A rotary air union must follow a foot that travels round a D-shaped track. The union carries an arm with a pin 95 mm from its axis; the foot has a second pin, whose distance from that axis changes between 88 and 252 mm in every lap. The part wanted joins the two pins, turns freely on both and never locks straight or folded. Both are screws with 7 mm shoulders, 5.3 mm long. The part lies on top of the arm, level with the union's 32 mm round body, which it must clear. It also carries a bought clip for the hose and cable, which snaps through a 5 mm hole in a 5 mm thick wall, about midway. It only has to overcome the union's friction, but runs wet and without grease. Two a machine make 60 a year.

The length follows from the reach. To get to 252 mm it must exceed 252 - 95 = 157 mm, and to fold to 88 mm it must stay under 95 + 88 = 183 mm. I take 170 mm between the holes, which leaves 13 mm to either dead point. Folded, the link's centre line then passes 34 mm from the union's axis; less 9 mm of half width and the body's 16 mm radius, that leaves about 9 mm of clearance.

Acetal runs on steel shoulders without grease or bushes, and water doesn't hurt it. The link is flat, so it is laser-cut from 5 mm sheet, the thickness that the clip grips. On the 5.3 mm shoulders this leaves 0.3 mm of end play. Acetal sheet often comes thicker than its name, and the clip may not snap through more than 5 mm, so the sheet is ordered planed, 4.8 to 5 mm thick. The eyes are then drilled to 7.3 mm for 0.3 mm of play. The link is 18 mm wide, which leaves 5.3 mm of wall beside each eye. The clip's 5 mm hole is in the middle, 85 mm from either end.

The model, in CadQuery:

```python
"""Feed link. From the arm's end at the origin to the pin on the foot."""

import cadquery as cq

FEED_LINK = 170
FEED_T = 5
FEED_W = 18
FEED_PIN_D, FEED_PIN_PLAY = 7, 0.3  # shoulder screws DIN 923
CLIP_AT = 85
CLIP_PEG = 5

result = (
    cq.Workplane("XY")
    .center(FEED_LINK / 2, 0)
    .slot2D(FEED_LINK + FEED_W, FEED_W)
    .extrude(FEED_T)
    .cut(
        cq.Workplane("XY")
        .pushPoints([(0, 0), (FEED_LINK, 0)])
        .circle((FEED_PIN_D + FEED_PIN_PLAY) / 2)
        .extrude(FEED_T)
    )
    .cut(cq.Workplane("XY").center(CLIP_AT, 0).circle(CLIP_PEG / 2).extrude(FEED_T))
)
```
